This post stands between two door openings in the side of an outdoor generator housing. Datum: its outer face, the left opening's edge and the top of the base frame.

- The openings' edges are at x = 0 and x = 210 mm. A roof beam lies at z = 1,270 mm.
- The base has M8 threads, and the beam holes for 6.3 mm tapping screws, at x = 49 and 161, 16 mm behind the face.
- Hinge leaves with M4 threads lie on both edges, 14 mm behind the face: left at z = 808, 868, 1,146 and 1,206; right at 104.5, 164.5, 640, 700, 1,099 and 1,159.
- A louvred panel is screwed to the left edge at z = 58 and 364, also 14 mm behind.
- Door rims end 25 mm behind the face and must squeeze a foam strip, 16 x 6 mm, by about 2 mm.
- Load: 2 kN from the roof, and a 25 kg door 1.01 m wide on the right.
- Rain; 400 a year.

One folded hat section gives the outer face, both jambs and both seal lands, so I make the post from a single 2 mm DC01 blank, laser-cut, folded and powder-coated.

The jambs go back 29 mm. A 6 mm strip on that land reaches forward to 23 mm, and the door rim at 25 mm squeezes it by 2 mm. The lands are 20 mm wide for the 16 mm strip.

At foot and head a tab, 160 mm wide and 35 mm deep, is folded inward. It takes two M8 bolts below, in 9 mm holes, and two tapping screws above, in 7.5 mm holes. Reliefs beside the tabs let them fold without tearing the corners.

Strength is no issue. About 600 mm² of section under 2 kN sees 3 N/mm². The door's 245 N at half its width pulls 124 N at the outer hinges, 995 mm apart. All hinge and panel holes are cut in the flat, which keeps the doors in line.

The model, in FreeCAD:

```python
"""Near middle post."""

import FreeCAD as App
import Part
from FreeCAD import Vector
from math import sin, tan

X, Y, Z = Vector(1, 0, 0), Vector(0, 1, 0), Vector(0, 0, 1)
SHEET = 2
WALL_H = 1270
MID_X, DOORS_X = 1081, 1291
JAMB = 29
LIP = 20
TAB = 35
SCREW_IN = 14
TAB_SCREW_IN = 16
POST_SCREW_XS = (1130, 1242)
TAB_FROM_JAMB = 25
DOOR_GAP = 4
PIN_SCREW_Z = 30
SMALL_DOOR_Z = 748
SMALL_DOOR_H = WALL_H - DOOR_GAP - SMALL_DOOR_Z
BAR_Z, BAR_H, BAR_PITCH, LOW_BARS = 38, 40, 76.5, 5
SMALL_HINGE_ZS = (SMALL_DOOR_Z + 90, SMALL_DOOR_Z + SMALL_DOOR_H - 90)
TALL_HINGE_ZS = tuple(BAR_Z + BAR_H / 2 + BAR_PITCH * n for n in (1, 8, 14))
HOLE = {4: 4.5}  # ISO 273, medium
CLEAR = 9
TAP_CLEAR = 7.5
PILOT = 5.1


def outline(corners):
    """A closed face through (point, corner radius)."""
    points, runs = [point for point, r in corners], []
    for n, (point, r) in enumerate(corners):
        if r == 0:
            runs.append([point])
            continue
        back = (points[n - 1] - point).normalize()
        on = (points[(n + 1) % len(points)] - point).normalize()
        half = back.getAngle(on) / 2
        runs.append([point + back * (r / tan(half)), point + (back + on).normalize() * (r / sin(half) - r), point + on * (r / tan(half))])
    edges = []
    for run, following in zip(runs, runs[1:] + runs[:1]):
        if len(run) == 3:
            edges.append(Part.Arc(*run).toShape())
        edges.append(Part.LineSegment(run[-1], following[0]).toShape())
    return Part.Face(Part.Wire(edges))


def folded(points, t, axis):
    """The section of a folded sheet, square to axis. The points run along one face, with the metal on their left; radii inside are t."""
    lefts = [axis.cross((b - a).normalize()) for a, b in zip(points, points[1:])]
    face, back = [(points[0], 0)], [(points[0] + lefts[0] * t, 0)]
    for point, a, b in zip(points[1:], lefts, lefts[1:]):
        outside = a.cross(b).dot(axis) > 0
        face.append((point, 2 * t if outside else t))
        back.append((point + (a + b) * (t / (1 + a.dot(b))), t if outside else 2 * t))
    ends = [(points[-1], 0), (points[-1] + lefts[-1] * t, 0)]
    return outline(face + ends + back[::-1])


LOUVRE_SCREW_ZS = tuple(BAR_Z + BAR_H / 2 + BAR_PITCH * n for n in (0, LOW_BARS - 1))

width = DOORS_X - MID_X
section = [(-LIP, JAMB), (0, JAMB), (0, 0), (width, 0), (width, JAMB), (width + LIP, JAMB)]
post = folded([Vector(x, y, 0) for x, y in section], SHEET, Z).extrude(Z * WALL_H)

# Tabs folded in at the foot and the head of a post, with reliefs beside them.
start, end = TAB_FROM_JAMB, width - TAB_FROM_JAMB
reliefs = [Part.makeBox(end - start + 2 * SHEET, SHEET, 5, Vector(start - SHEET, 0, z)) for z in (0, WALL_H - 5)]
section = [(TAB, WALL_H), (0, WALL_H), (0, 0), (TAB, 0)]
tabs = folded([Vector(start, y, z) for y, z in section], SHEET, X).extrude(X * (end - start))
post = post.cut(reliefs).fuse(tabs).removeSplitter()

holes = []
for x in POST_SCREW_XS:
    holes.append(Part.makeCylinder(CLEAR / 2, SHEET, Vector(x - MID_X, TAB_SCREW_IN, 0), Z))
    holes.append(Part.makeCylinder(TAP_CLEAR / 2, SHEET, Vector(x - MID_X, TAB_SCREW_IN, WALL_H - SHEET), Z))
for x, heights in ((0, SMALL_HINGE_ZS), (width - SHEET, TALL_HINGE_ZS)):
    for z in heights:
        for s in (-1, 1):
            holes.append(Part.makeCylinder(HOLE[4] / 2, SHEET, Vector(x, SCREW_IN, z + s * PIN_SCREW_Z), X))
for z in LOUVRE_SCREW_ZS:
    holes.append(Part.makeCylinder(PILOT / 2, 2 * SHEET, Vector(-SHEET, SCREW_IN, z), X))

result = post.cut(holes)
Part.show(result)
```
